- Shuts the end of a hollow bar that carries a plastering trowel, and guards the trowel's corner in handling.
- Datum: the bar's axis; x runs toward the wall, y up, with the trowel parked.
- Bar: 40 mm square aluminium, its void 30 mm across with solid corners that can be tapped M4 at ±14.5 mm.
- Trowel: 1.5 mm sheet under the bar. It drops from about (19, −20) to its edge at (13.4, −51.5). A 20 x 5 mm clamping bar lies behind it, from x = −10 to 10 and y = −26.5 to −21.5. Bar, trowel and clamping bar end flush.
- In work the whole assembly turns 30° about an axis 42 mm above the datum, edge toward the wall. Only the trowel's edge may touch the plaster.
- Wet mortar, daily washing; knocks, but no steady load.
- 600 a year.

Mortar that sets inside the bar would add weight and could not be washed out, so the plate covers the full 40 mm square. It is laser-cut from 3 mm 6061 and left bare; wet mortar attacks aluminium, so it relies on the daily wash. The same flat piece fits both ends.

Below the bar it runs down 24 mm as a tapered nose. This covers the end of the clamping bar and the top of the trowel's leg. Lower down it stands just behind the leg and 3 mm further out, so a knock from the side meets it first. It stops 7.5 mm short of the edge, which must stay free.

The nose's front is set back to x = 10 at the bottom. Turned by 30°, that corner reaches 10 cos 30° + 86 sin 30° = 52 mm ahead of the pivot, while the trowel's edge is at 58 mm. The plate therefore stays 6 mm off the plaster.

Two M4 screws in the lower solid corners hold it. All its corners are rounded to 2 mm.

CAD program (build123d, mm):

```python
"""Carrier end. Shuts the extrusion, and guards the blade's corner. Origin on the carrier's axis; x runs toward the wall."""

from build123d import *

CARRIER = 40
END_T, END_DROP, END_NOSE = 3, 24, 10  # plates on the carrier's ends
END_HOLES = [(y, -14.5) for y in (-14.5, 14.5)]  # x, y
CLEAR = {3: 3.4, 4: 4.5, 5: 5.5, 6: 6.6, 8: 9, 10: 11, 12: 12.5}
PX = (1, 0, 0)
PY = (0, 1, 0)
PZ = (0, 0, 1)
CUT = Mode.SUBTRACT


def facing(at, way, across=None):
    """A place whose z points along way and whose x points along across."""
    return Plane(at, across or (PY if abs(way[0]) > 0.9 else PZ if way[0] else PX), way).location


def barrel(d, z0, z1, mode=Mode.ADD):
    with Locations((0, 0, (z0 + z1) / 2)):
        Cylinder(d / 2, abs(z1 - z0), mode=mode)


def holes(points, way, d, depth):
    """Holes in the face that looks along way."""
    with Locations(*[facing(p, way) for p in points]):
        barrel(d, 0, -depth, CUT)


half = CARRIER / 2
with BuildPart() as end:
    with BuildSketch() as outline:
        Polygon((-half, half), (-half, -half), (0, -half - END_DROP), (END_NOSE, -half - END_DROP), (half, -half), (half, half), align=None)
        fillet(outline.vertices(), 2)
    extrude(amount=END_T)
    holes([(y, z, END_T) for y, z in END_HOLES], PZ, CLEAR[4], END_T)

result = end.part
```
